- Drives the central ring gear of a four-screw lift from a gearmotor.
- Ring gear: 140 teeth, module 2, 20° pressure angle, 20 mm wide, 160 mm from the motor shaft's axis.
- Shaft: 16 mm diameter and 21.7 mm long from a 22 mm shoulder. Its key is 5 mm wide and 16 mm long with round ends, and stands 2 mm proud. A 26 mm washer and an M6 screw close the end.
- The ring gear's near face lies 1 mm beyond the shaft's shoulder.
- Torque: 6 N·m in normal lifting, 16 N·m at peak, at up to 300 rpm in either direction.
- Grease lubrication. It must go on by hand at assembly, with no fitting of the key.
- 200 a year.

A 160 mm centre distance with a 140-tooth wheel of module 2 leaves 20 teeth. This gear turns seven times for each turn of the ring, so its teeth wear first. It is therefore hobbed from 16MnCr5 and case-hardened, and its bore is ground afterwards.

At the peak the teeth carry 16 N·m / 0.02 m = 800 N. Over the ring's 20 mm width that is about 62 MPa of bending.

The gear is 22 mm wide. It overlaps the ring by 1 mm on each side, and it stands 0.3 mm beyond the shaft's end, so the washer clamps the gear and not the shaft. The keyway is broached 5.06 mm wide, a sliding fit, and both ends of the bore have a 0.6 mm lead-in. Between the keyway's corner and the tooth roots 6.9 mm of steel remain.

CAD program (CadQuery, mm):

```python
"""Lift pinion."""

import math
import cadquery as cq

PINION_BORE = 16
PINION_W = 22
LIFT_MODULE = 2
PINION_TEETH = 20
BACKLASH = 0.15
PINION_KEY_W, PINION_KEY_CLEAR = 5, 2.3  # DIN 6885 for a 16 mm shaft
HUB_KEYWAY = PINION_KEY_W + 0.06  # D10, the sliding fit of DIN 6885: the pinion goes over its key without fitting
LEAD_IN = 0.6


def polar(r, angle):
    return (r * math.cos(math.radians(angle)), r * math.sin(math.radians(angle)))


def toothed(module, teeth):
    """Outline of a 20 degree involute spur gear with a tooth on +x."""
    pitch, pressure = module * teeth / 2, math.radians(20)
    base, tip, root = pitch * math.cos(pressure), pitch + module, pitch - 1.25 * module
    involute = lambda r: math.tan(a := math.acos(min(base / r, 1))) - a
    half = lambda r: math.degrees((math.pi * module - 2 * BACKLASH) / (4 * pitch) + involute(pitch) - involute(r))
    start = max(base, root)
    middle = (start + tip) / 2
    outline = cq.Workplane("XY").moveTo(*polar(root, -half(start)))
    for k in range(teeth):
        a, b = 360 * k / teeth, 360 * (k + 1) / teeth
        if start > root:
            outline = outline.lineTo(*polar(start, a - half(start)))
        outline = (
            outline
            .threePointArc(polar(middle, a - half(middle)), polar(tip, a - half(tip)))
            .threePointArc(polar(tip, a), polar(tip, a + half(tip)))
            .threePointArc(polar(middle, a + half(middle)), polar(start, a + half(start)))
        )
        if start > root:
            outline = outline.lineTo(*polar(root, a + half(start)))
        outline = outline.threePointArc(polar(root, (a + b) / 2), polar(root, b - half(start)))
    return outline.close()


def keyed_gear(module, teeth, width, bore, key_w, key_clear):
    keyway = cq.Workplane("XY").box(bore / 2 + key_clear, key_w, width, centered=(False, True, False))
    return (
        toothed(module, teeth)
        .extrude(width)
        .faces(">Z").workplane(origin=(0, 0, width))
        .hole(bore)
        # the two rims of the bore are the only edges centred on the axis
        .edges(cq.selectors.BoxSelector((-1, -1, -1), (1, 1, width + 1)))
        .chamfer(LEAD_IN)
        .cut(keyway)
    )


LIFT_PINION_GEAR = (LIFT_MODULE, PINION_TEETH, PINION_W, PINION_BORE, HUB_KEYWAY, PINION_KEY_CLEAR)

result = keyed_gear(*LIFT_PINION_GEAR)
```
